People carry this 3 kg mantel clock by one hand, with a handle that stands on two short posts on its top. Heights are from the top's upper face.
- The posts are 118 mm apart. Each has a socket 8.3 mm wide, with its floor at 13 mm and its rim at 15.5 mm.
- An M4 screw rises 8.2 mm above each socket floor and has to hold the part.
- Four fingers must fit: 85 mm between the legs and 30 mm under the bar.
- Highest point at most 60 mm.
- Load: 120 N upward in the middle, without lasting bend.
- It is polished gold to the eye, is touched often, and should have some plain ornament on the bar.
- Yearly need: 6,000.

I bend the handle from one 8 mm brass rod, which enters the sockets with 0.3 mm of play. One piece has no joints to polish or to fail. The brass is C260, because free-cutting brass tends to crack in a bend.

The bends have a radius of 20 mm on the centre line, two and a half times the rod. The bar's axis is at 41 mm, so the fingers get 37 mm of height and 110 mm between the legs, and the top ends at 45 mm.

As a simple beam the bar sees 120 x 118 / 4 = 3,540 N mm. Over a section modulus of 50 mm³ that is 70 N/mm², well below what this brass yields at.

The ornament is two pairs of ring grooves, 0.5 mm deep, at 27 and 29 mm from the middle. The moment is lower there, and the 7 mm core sees 58 N/mm².

Each leg is tapped M4 for 10 mm, 1.8 mm more than the screw needs. Gilding finishes it.

The part in CadQuery (millimetres):

```python
"""Handle."""

import cadquery as cq

HANDLE_D, HANDLE_X, HANDLE_Z, HANDLE_R, HANDLE_THREAD = 8, 59, 41, 20, 10
GROOVES, GROOVE_W, GROOVE_DEPTH = (-29, -27, 27, 29), 0.8, 0.5
POST_SEAT = 13
HANDLE_POSTS = [(-HANDLE_X, 0), (HANDLE_X, 0)]


def bore(d, z0, z1):
    return cq.Workplane("XY", origin=(0, 0, z0)).pushPoints(HANDLE_POSTS).circle(d / 2).extrude(z1 - z0)


path = (
    cq.Workplane("XZ")
    .moveTo(-HANDLE_X, POST_SEAT)
    .lineTo(-HANDLE_X, HANDLE_Z - HANDLE_R)
    .tangentArcPoint((-HANDLE_X + HANDLE_R, HANDLE_Z), relative=False)
    .lineTo(HANDLE_X - HANDLE_R, HANDLE_Z)
    .tangentArcPoint((HANDLE_X, HANDLE_Z - HANDLE_R), relative=False)
    .lineTo(HANDLE_X, POST_SEAT)
)
p = cq.Workplane("XY", origin=(-HANDLE_X, 0, POST_SEAT)).circle(HANDLE_D / 2).sweep(path)

for x in GROOVES:
    p = p.cut(
        cq.Workplane("YZ", origin=(x, 0, HANDLE_Z))
        .circle(HANDLE_D)
        .circle(HANDLE_D / 2 - GROOVE_DEPTH)
        .extrude(GROOVE_W / 2, both=True)
    )

p = p.cut(bore(4, POST_SEAT, POST_SEAT + HANDLE_THREAD))  # M4
p = p.cut(bore(3.3, POST_SEAT, POST_SEAT + HANDLE_THREAD + 1.2))

result = p
```
